Front and rear wheels of the pool robot are linked by a row of three equal gears on each side. You have that gear; we use 120,000 a year. The row runs open in pool water with sand in it, without grease.

Teeth are module 2, 20 degrees, with 0.4 mm of backlash in each mesh, shared equally. Neighbouring gears of the row stand 64 mm apart. The outer two also mesh with a 61-tooth wheel ring, 93 mm away. Datum along the axis: the ring's inner face; the ring is 8 mm wide. Each gear turns on a fixed 6 mm stainless pin, between a frame post ending at -1 and a panel boss at +9.

If one wheel does all the work, 5 N m at the ring passes through the row, which is 82 N at the teeth. The wheels turn at 24 rpm.

Equal gears 64 mm apart at module 2 have 32 teeth. Acetal runs on stainless steel with water alone, so the gear needs no separate bush.

The face is 7 mm wide, inside the ring's 8. At 82 N the tooth root sees about 82 / (7 x 2 x 0.36) = 16 MPa, well within acetal. Driving and driven teeth push the same way on opposite sides, so the pin carries 2 x 82 = 164 N. The hub is made longer than the teeth, 9.4 mm, which brings the bearing pressure to 164 / (6 x 9.4) = 2.9 MPa. It also fills the space between post and boss with 0.3 mm left at each end, so no washers are needed.

The bore is 6.25 mm, loose enough for fine sand to wash through. Rim and web are 2.7 and 2.8 mm thick, so the gear cools evenly and stays round. Each tooth is thinned by its half of the backlash.

The part in CadQuery (millimetres):

```python
"""Idler."""

import math
import cadquery as cq

MODULE = 2
BACKLASH = 0.4
GEAR_W = 8
IDLER_W = 7
IDLER_TEETH = 32


def slope(degrees):
    return math.tan(math.radians(degrees))


def polar(r, degrees):
    return r * math.cos(math.radians(degrees)), r * math.sin(math.radians(degrees))


def turned(points):
    """A profile (radius, height) turned about the Z axis."""
    return cq.Workplane("XZ").polyline(points).close().revolve(360, (0, 0, 0), (0, 1, 0))


def gear_outline(teeth):
    """Involute teeth, 20 degrees, each thinned by half the backlash; one tooth points along x."""
    pitch = MODULE * teeth / 2
    base, tip, root = pitch * math.cos(math.radians(20)), pitch + MODULE, pitch - 1.25 * MODULE
    start = max(base, root)
    middle = (start + tip) / 2

    def involute(r):
        return math.tan(math.acos(base / r)) - math.acos(base / r)

    def half(r):
        return math.degrees((math.pi * MODULE - BACKLASH) / 4 / pitch + involute(pitch) - involute(max(r, base)))

    def point(k, r, side):
        return polar(r, 360 * k / teeth + side * half(r))

    wire = cq.Workplane("XY").moveTo(*point(0, root, -1))
    for k in range(teeth):
        if k > 0:
            wire = wire.lineTo(*point(k, root, -1))
        if start > root:
            wire = wire.lineTo(*point(k, start, -1))
        wire = (
            wire.threePointArc(point(k, middle, -1), point(k, tip, -1))
            .lineTo(*point(k, tip, 1))
            .threePointArc(point(k, middle, 1), point(k, start, 1))
        )
        if start > root:
            wire = wire.lineTo(*point(k, root, 1))
    return wire.close()


teeth = IDLER_TEETH
width = IDLER_W
below = 0.7
above = GEAR_W - IDLER_W + 0.7

rim = MODULE * teeth / 2 - 5.2
lower_recess = turned([(6.3, 0), (rim, 0), (rim - 0.1, width / 2 - 1.4), (6.4, width / 2 - 1.4)])
upper_recess = turned([(6.3, width), (rim, width), (rim - 0.1, width / 2 + 1.4), (6.4, width / 2 + 1.4)])
hub = turned([
    (0, -below),
    (6 - below * slope(1), -below),
    (6, 0),
    (6, width),
    (6 - above * slope(1), width + above),
    (0, width + above),
])
bore = cq.Workplane("XY", origin=(0, 0, -2)).circle(6.25 / 2).extrude(12)

result = (
    gear_outline(teeth)
    .extrude(width)
    .cut(lower_recess)
    .cut(upper_recess)
    .union(hub)
    .cut(bore)
)
```
